The first segment of a toy hand's finger is a hollow casing in two halves. This is the right half.

Datum: the knuckle axis at the casing's middle plane; x toward the fingertip, y to the back.

- Knuckle: a 4.4 mm pin on the finger's base, ending 11.5 mm from the middle plane. The base's tongue reaches 6.3 mm. It runs on through the casing to 26.6 mm past the axis, 7.4 mm wide from 10 mm on, and at full curl its end stands about 8 mm out of the back.
- Piston rod: its 4 mm wide eye turns on a 3.6 mm pin at (−7, 15). The left half carries the pin, which reaches 4.8 mm into this one and has tapered to 3.5 mm where the socket takes it.
- Outer joint: a 4.4 mm pin at (59, −5.5), between bosses 7.7 mm either side of the middle plane. In this half it tapers from 4.2 mm at the middle plane to 4.1 mm at the outside.
- Left half's pegs: 2.4 mm, 3.2 mm long, at (52.4, −0.6) and (11.4, −6.8).
- A 4 mm wide link hooks on the tongue 24 mm from the knuckle axis, crosses the casing along the middle plane and leaves through the underside to the next segment.
- Curl: 45°, from 11.5° to 56.5° below the line of the tongue. Rod force: up to 86 N, shared by both halves.
- 300,000 a year.

The neighbours bring every pin and peg, so this half has only holes and sockets, all along the mould's opening direction. It is injection moulded in ABS, tough enough for drops, without slides.

The wall is 1.6 mm. The casing is 13 mm deep at the knuckle and tapers to 7.4 mm at the nose, which leaves 0.3 mm beside the outer joint's boss.

At the knuckle an 18.4 mm disc carries an inward boss with a 4.6 mm hole. The boss stops 0.3 mm from the tongue, or 0.5 mm where the cut for the tongue crosses its end, and supports the pin close to its root. A second boss holds the rod's pin in a ribbed socket and stops 2.3 mm from the middle plane, so the eye has 0.3 mm at its side. Both pegs press into ribbed sockets 3.4 mm deep.

The rear and underside are cut away for tongue, rod and link; the link has 0.6 mm beside it. The window in the back lets the tongue and the link's hook swing out as the finger curls, with at least 1.4 mm at each side of the tongue. Slots in the back, a window in the side and a shallow groove finish the outside.

The model, in CadQuery:

```python
"""Shell right."""

from math import acos, atan2, copysign, degrees, hypot, radians, tan
import cadquery as cq

DRAFT, DEEP_DRAFT = 1, 0.6
WALL = 1.6
PLAY, SIDE_PLAY = 0.2, 0.3  # running fits: on the diameter, and at each side
CRUSH = 0.1
CRUSH_RIB = 0.6
RELIEF = 0.3
LEAD = 0.3  # lead-in chamfers
PIVOT = 3.6
MAIN_PIVOT = 4.4
PEG = 2.4
PEG_LENGTH = 3.2
TONGUE_HALF = 6.3
MIDDLE_AXIS, SHELL_ROD_PIN, SHELL_DISC = (59, -5.5), (-7, 15), 18.4  # on the shell
LINK_HALF = 2
SHELL_SIDE = [(-12.2, 20.4, 1), (-3.5, 20.4, 3), (3.5, 15.6, 5), (39, 12.4, 5), (50.5, 3.6), (55.5, 3.4, 2), (57.3, -1.7), (62.8, -1.7, 3.7), (62.8, -9.3, 3.7), (38, -8, 20), (14, -10, 30), (-5.6, -8.4, 5), (-9.2, -1.5)]
SHELL_ROWS = [(-14, 12.6, 20.4, -9, 3.5, 0.5), (-3.5, 12.8, 20.4, -9, 4.5, 0.5), (3.5, 13, 15.6, -9, 3.5, 0.8), (29, 13, 13.3, -8.8, 3.5, 3), (41, 8, 11.6, -8.2, 2, 1.4), (50.5, 7.4, 4, -8.7, 1, 0.8), (65, 7.4, 4, -10.5, 1, 0.8)]
SHELL_WINDOW = [(25.5, -2.2, 0.5), (32.6, 6, 1.5), (38.5, 6, 1.5), (44, 0.6, 1), (41, -2.4, 1)]
SHELL_PEGS = [(52.4, -0.6), (11.4, -6.8)]


def facet(*points):
    return cq.Face.makeFromWires(cq.Wire.makePolygon(points, close=True))


def enclosed(faces):
    return cq.Workplane(obj=cq.Solid.makeSolid(cq.Shell.makeShell(faces)))


def cap(runs):
    """The flat face inside a loop of corners, each one point or the three points of an arc."""
    edges = []
    for run, following in zip(runs, runs[1:] + runs[:1]):
        if len(run) == 3:
            edges.append(cq.Edge.makeThreePointArc(*run))
        edges.append(cq.Edge.makeLine(run[-1], following[0]))
    return cq.Face.makeFromWires(cq.Wire.assembleEdges(edges))


def prism(corners, start, end, draft=DRAFT):
    """A prism through clockwise corners (x, y), or (x, y, radius) where one is rounded; it has its size at start and narrows by the draft."""
    up, rise = cq.Vector(0, 0, 1), cq.Vector(0, 0, end - start)
    inset = abs(end - start) * tan(radians(draft))
    points = [cq.Vector(c[0], c[1], start) for c in corners]
    inward = [(b - a).normalized().cross(up) for a, b in zip(points, points[1:] + points[:1])]
    near, far, faces = [], [], []
    for k, corner in enumerate(corners):
        before, after = inward[k - 1], inward[k]
        miter = (before + after) * (1 / (1 + before.dot(after)))
        if len(corner) < 3:
            near.append([points[k]])
            far.append([points[k] + miter * inset + rise])
            continue
        radius = copysign(corner[2], -before.cross(after).z)  # negative in a hollow corner
        centre = points[k] + miter * radius
        normals = (before, (before + after).normalized(), after)
        near.append([centre - n * radius for n in normals])
        far.append([centre - n * (radius - inset) + rise for n in normals])
        x_dir = (after if radius > 0 else before) * -1
        faces.append(
            cq.Workplane(cq.Plane(origin=centre, xDir=x_dir, normal=x_dir.cross(up)))
            .polyline([(0, 0), (radius, 0), (radius - inset, rise.z), (0, rise.z)])
            .close()
            .revolve(degrees(acos(before.dot(after))), (0, 0), (0, 1))
            .faces("%CONE")
            .val()
        )
    for k in range(len(corners)):
        faces.append(facet(near[k - 1][-1], near[k][0], far[k][0], far[k - 1][-1]))
    return enclosed([cap(near), cap(far), *faces])


def disc(diameter, start, end, draft=DRAFT, at=(0, 0)):
    """A round prism; it has its diameter at start and narrows by the draft."""
    r = diameter / 2
    return (
        cq.Workplane("XZ", origin=(at[0], at[1], 0))
        .polyline([(0, start), (r, start), (r - abs(end - start) * tan(radians(draft)), end), (0, end)])
        .close()
        .revolve(360, (0, 0), (0, 1))
    )


def socket(diameter, depth, draft=0):
    """A hole that grips a peg of that diameter, with a lead-in: the peg crushes four thin ribs, which takes up what the mouldings scatter and spares the boss."""
    half, spread = CRUSH_RIB / 2, depth * tan(radians(draft))
    rib = (
        cq.Workplane("YZ")
        .polyline([(-half, 0), (half, 0), (half + spread, depth), (-half - spread, depth)])
        .close()
        .extrude(diameter, both=True)
    )
    return (
        disc(diameter + RELIEF, 0, depth, draft)
        .cut(rib)
        .cut(rib.rotate((0, 0, 0), (0, 0, 1), 90))
        .union(disc(diameter - CRUSH, 0, depth, draft))
        .union(disc(diameter + 2 * LEAD, 0, 1.5 * LEAD, 45))
    )


def skin(sections):
    """A solid of flat facets through sections (x, corners (y, z))."""
    loops = [[cq.Vector(x, y, z) for y, z in corners] for x, corners in sections]
    sides = [facet(a[k - 1], a[k], b[k], b[k - 1]) for a, b in zip(loops, loops[1:]) for k in range(len(a))]
    return enclosed([facet(*loops[0]), facet(*loops[-1]), *sides])


def casing(side, rows, wall=0):
    """The outside of a half casing on z = 0 with bevelled edges, or with wall the room in it."""
    sections = []
    for x, half, top, bottom, upper, lower in rows:
        z, high, low = half - wall, top - upper - 0.4 * wall, bottom + lower + 0.4 * wall
        sections.append((x, [(low - 20, z - 20), (low, z), (high, z), (high + 20, z - 20)]))
    return prism(side, 0, max(row[1] for row in rows) + 1).intersect(skin(sections))


def post(diameter, at, foot, casing_inside):
    """A boss from foot up into the wall of a half casing."""
    return disc(diameter, foot, 15, -DEEP_DRAFT, at).intersect(casing_inside)


side, inside = SHELL_ROWS[2][1], casing(SHELL_SIDE, SHELL_ROWS, 0.6)
room = [(-10.6, 18.8), (-3.9, 18.8), (3, 14), (38.4, 10.8), (50, 2), (54, 2), (54, -7.2), (38, -6.4), (14, -8.4), (-3.6, -6.1), (-6.8, -1)]
piece = casing(SHELL_SIDE, SHELL_ROWS).cut(casing(room, SHELL_ROWS, WALL))

# The disc over a knuckle pivot, with its slot and its socket for the base's pin
shoulder = TONGUE_HALF + SIDE_PLAY
piece = (
    piece.union(disc(SHELL_DISC, side - 1.9, side + 2))
    .cut(disc(SHELL_DISC - 3.4, 0, side + 0.3))
    .cut(cq.Workplane("XY", origin=(0, 0, side + 1.5)).slot2D(11.8, 1.8, -36).extrude(0.5))
    .union(disc(MAIN_PIVOT + 3.6, side + 0.6, shoulder))
    .cut(
        disc(MAIN_PIVOT + PLAY, shoulder, side + 0.3, DEEP_DRAFT)
        .union(disc(MAIN_PIVOT + PLAY + 2 * LEAD, shoulder, shoulder + 1.5 * LEAD, 45))
    )
)

piece = (
    piece.cut(prism([(-14, 18.6), (-9, 18.6), (-4, 6), (6, -4), (6, -12), (-14, -12)], 0, shoulder + 0.2))  # way for the tongue and the rod
    .cut(prism([(26, -12), (26, -4), (54, -4), (54, -12)], 0, LINK_HALF + 0.6))  # way for the link
    .cut(prism([(52, -12), (52, -7), (56, -7), (55.2, -8.6), (57, -12)], 0, LINK_HALF + 0.6))
)

# window in the back
back_window = (
    cq.Workplane("XZ", origin=(0, 22, 0))
    .polyline([(0, 4.6), (9, 5.4), (26, 5.2), (33.5, 4), (33.5, -4), (26, -5.2), (9, -5.4), (0, -4.6)])
    .close()
    .extrude(13)
    .edges("|Y and <X")
    .fillet(2)
    .edges("|Y and >X")
    .fillet(3)
)
piece = (
    piece.cut(back_window)
    .cut(cq.Workplane("XZ", origin=(-8.5, 22, 0)).slot2D(5.6, 1.6, 90).extrude(3.4))
    .cut(cq.Workplane("XZ", origin=(46.8, 12, 0)).slot2D(6.8, 3.2).extrude(10))
    .cut(prism(SHELL_WINDOW, side + 1, 4))
)

# styling groove
groove = (
    cq.Workplane("XY")
    .box(hypot(15.4, 0.8), 0.9, 1.4, centered=(False, True, False))
    .rotate((0, 0, 0), (0, 0, 1), degrees(atan2(-0.8, 15.4)))
    .translate((9.6, -1.6, side - 0.4))
)
piece = (
    piece.cut(groove)
    .union(disc(7.4, 6.6, 8.7, at=(46, -4)).cut(disc(3.6, 6.6, 8.7, -DRAFT, (46, -4))))
    .cut(disc(MAIN_PIVOT + PLAY + 0.1, 9, -1, DEEP_DRAFT, MIDDLE_AXIS))
)

# A pivot across both halves of the casing: a socket, with a shoulder for the eye between
gap = LINK_HALF + SIDE_PLAY
piece = piece.union(post(PIVOT + 2.6, SHELL_ROD_PIN, gap, inside)).cut(
    socket(PIVOT - 0.1, 8.6 - gap, DEEP_DRAFT).translate((*SHELL_ROD_PIN, gap))
)

# Bosses with sockets for the pegs on the other half
for at in SHELL_PEGS:
    piece = piece.union(post(PEG + 2.7, at, 0, inside))
for at in SHELL_PEGS:
    piece = piece.cut(socket(PEG, PEG_LENGTH + 0.2).translate((*at, 0)))

result = piece.mirror("XY")
```
